- Datum: the aircraft's centre, x across, y aft, z up from this plate's underside.
- What it does: closes the top of a quadcopter's frame and carries the flight pack, up to 130 x 38 mm, under the pilot's own strap. Pack and load come to 800 g, and in bursts the aircraft lifts with up to six times its weight.
- Stands on eight 5 mm posts with M3 threads at (±12.25, ±103) and (±15.25, ±47.5).
- Holds two upright camera plates, 2 mm thick, by tabs 5 mm long and 1.9 mm high, centred at (±10.5, -89). They must not rattle. The camera between them turns about an axis at y -97, z -12.5 and tilts up to 60°; its lens, 14 mm across, reaches 12 mm from that axis and then rises past this plate's front edge.
- Propellers sweep circles of 88.9 mm radius about (±109.2, ±91.6). Their blades reach z 0.9, so the plate must stay outside the circles and the pack above the blades.
- 3,000 a year, flown in dry weather.

The longest span is 95 mm, between the middle posts. In a burst the 8 N of load press like 48 N; spread over the span, the moment is 48 x 95 / 8 = 570 N mm. In 2 mm phenolic laminate, with about 28 mm of width left between the slits, that is 31 MPa, about a third of the laminate's strength. So 2 mm is strong enough, and its face lies 1.1 mm above the blades.

The plate is routed, 215 mm long and 38 mm wide in the middle. Beside the rear propellers it narrows to 33 mm, which leaves 3.8 mm to the circles. A notch in the front end, back to y -95, lets the camera's lens rise; at 60° of tilt the lens clears it by 1 mm, or by 0.5 mm with the camera plates pushed right back in their slits. A notch back to y -96 would leave only 0.1 mm. That is less than routing and the play of the camera plates' tabs can take up, so the lens might strike the plate.

The camera plates' slits are 2.5 mm wide with round ends, the width of the plate's other slits. In slits 2 mm wide the square corners of the tabs could bite by 0.02 mm, but that holds only for sheet of exactly 2 mm: laminate comes 0.1 mm or more thicker or thinner, so one tab wouldn't enter its slit and another would rattle. The camera keeps its plates 19 mm apart, so thicker sheet grows outward only, and tabs up to 2.2 mm thick still enter. At assembly a dab of silicone in each slit holds the tab still. The front plate takes the same camera plates' lower tabs, so its designer is asked for the same slits, 2.5 mm wide, and the same silicone. Other slits, a zigzag with 5 mm eyes and an oval opening take out material. Small ears stand out at the sides near y -28 and 30. The post holes are 3.2 mm.

The part in FreeCAD (millimetres):

```python
"""Top plate."""

import math
import FreeCAD as App
import Part
from FreeCAD import Vector


def pairs(*places):
    return [(side * x, y) for x, y in places for side in (-1, 1)]


TOP_T = 2
SIDE_T = 2
M3_HOLE = 3.2
END_POST, MID_POST = (12.25, 103), (15.25, 47.5)
REAR_POSTS = pairs(MID_POST, END_POST)
FRONT_POSTS = [(x, -y) for x, y in REAR_POSTS]
TOP_HALF = [(5.5, -95, 4), (8.5, -107.5, 3.5), (17, -107.5, 4), (15, -85, 15), (16.7, -78, 5), (15, -71, 15), (15.5, -56, 5), (19.5, -51, 4),
            (19, -32, 3), (21.5, -28, 2), (19, -24, 3), (19, 26, 3), (21.5, 30.5, 2), (19.5, 35, 3), (19.5, 53, 3), (16.5, 57, 3),
            (16.5, 107.5, 4), (9, 107.5, 3.3), (5.5, 97, 4)]
SLIT_W, SLIT_EYE = 2.5, 5
ZIGZAG = [(-8, 36), (7, 23), (-10, 2), (7, -21), (-7, -31)]
TOP_SLITS = [ZIGZAG, [(-8, 82), (9, 68), (-0.5, 55)], [(-1, 67), (-9.5, 57), (2, 43.5)], [(7.5, 10), (7.5, -8)],
             [(-9.5, 23), (-9.5, 13)], [(-9.5, -9), (-9.5, -18)], [(3.5, -76), (6.5, -82), (3.5, -88)], [(-3.5, -76), (-6.5, -82), (-3.5, -88)],
             [(6.5, 90), (6.5, 93)], [(-6.5, 90), (-6.5, 93)]]
TOP_HOLES = [(0, 91.5, 6.5), (0, -66, SLIT_W)]
TOP_OVAL_Y, TOP_OVAL = -48.5, (11, 21)
CAMERA_W = 19
TAB_Y = -89
TAB_L = 5
SIDE_X = (CAMERA_W + SIDE_T) / 2
TAB_INSET = 0.2  # the slits' round ends begin this far inside the tabs' ends
# Wider than the tabs, as laminate varies in thickness; silicone holds the tabs still
TAB_SLITS = [[(x, TAB_Y - TAB_L / 2 + TAB_INSET), (x, TAB_Y + TAB_L / 2 - TAB_INSET)] for x in (-SIDE_X, SIDE_X)]


def both_sides(half):
    """A whole outline from its right half."""
    return half + [(-x, y, r) for x, y, r in reversed(half)]


def outline(corners):
    """The face inside the rounded corners."""
    points, arcs, edges = [Vector(x, y, 0) for x, y, _ in corners], [], []
    for k, (*_, r) in enumerate(corners):
        come = (points[k] - points[k - 1]).normalize()
        go = (points[(k + 1) % len(points)] - points[k]).normalize()
        turn = come.getAngle(go)
        reach = r * math.tan(turn / 2)
        middle = points[k] + (go - come).normalize() * (r / math.cos(turn / 2) - r)
        arcs.append((points[k] - come * reach, middle, points[k] + go * reach))
    for (start, middle, end), following in zip(arcs, arcs[1:] + arcs[:1]):
        edges.append(Part.Arc(start, middle, end).toShape())
        edges.append(Part.LineSegment(end, following[0]).toShape())
    return Part.Face(Part.Wire(edges))


def circle(x, y, d):
    return Part.Face(Part.Wire(Part.Circle(Vector(x, y, 0), Vector(0, 0, 1), d / 2).toShape()))


def slits(runs, width=SLIT_W):
    """Routed slits along runs of points."""
    cuts = []
    for run in runs:
        points = [Vector(x, y, 0) for x, y in run]
        for a, b in zip(points, points[1:]):
            along = (b - a).normalize() * (width / 2)
            across = Vector(-along.y, along.x, 0)
            cuts.append(Part.Face(Part.Wire([
                Part.LineSegment(a - across, b - across).toShape(),
                Part.Arc(b - across, b + along, b + across).toShape(),
                Part.LineSegment(b + across, a + across).toShape(),
                Part.Arc(a + across, a - along, a - across).toShape(),
            ])))
    return cuts


cuts = slits(TOP_SLITS) + slits(TAB_SLITS)
cuts += [circle(x, y, SLIT_EYE) for x, y in ZIGZAG]
cuts += [circle(x, y, d) for x, y, d in TOP_HOLES]
oval_x, oval_y = TOP_OVAL[0] / 2, TOP_OVAL[1] / 2
cuts.append(outline([(-oval_x, TOP_OVAL_Y - oval_y, 4.5), (oval_x, TOP_OVAL_Y - oval_y, 4.5),
                     (oval_x, TOP_OVAL_Y + oval_y, 4.5), (-oval_x, TOP_OVAL_Y + oval_y, 4.5)]))
cuts += [circle(x, y, M3_HOLE) for x, y in FRONT_POSTS + REAR_POSTS]

plate = outline(both_sides(TOP_HALF)).cut(cuts).extrude(Vector(0, 0, TOP_T))

result = plate.removeSplitter()
Part.show(result)
```
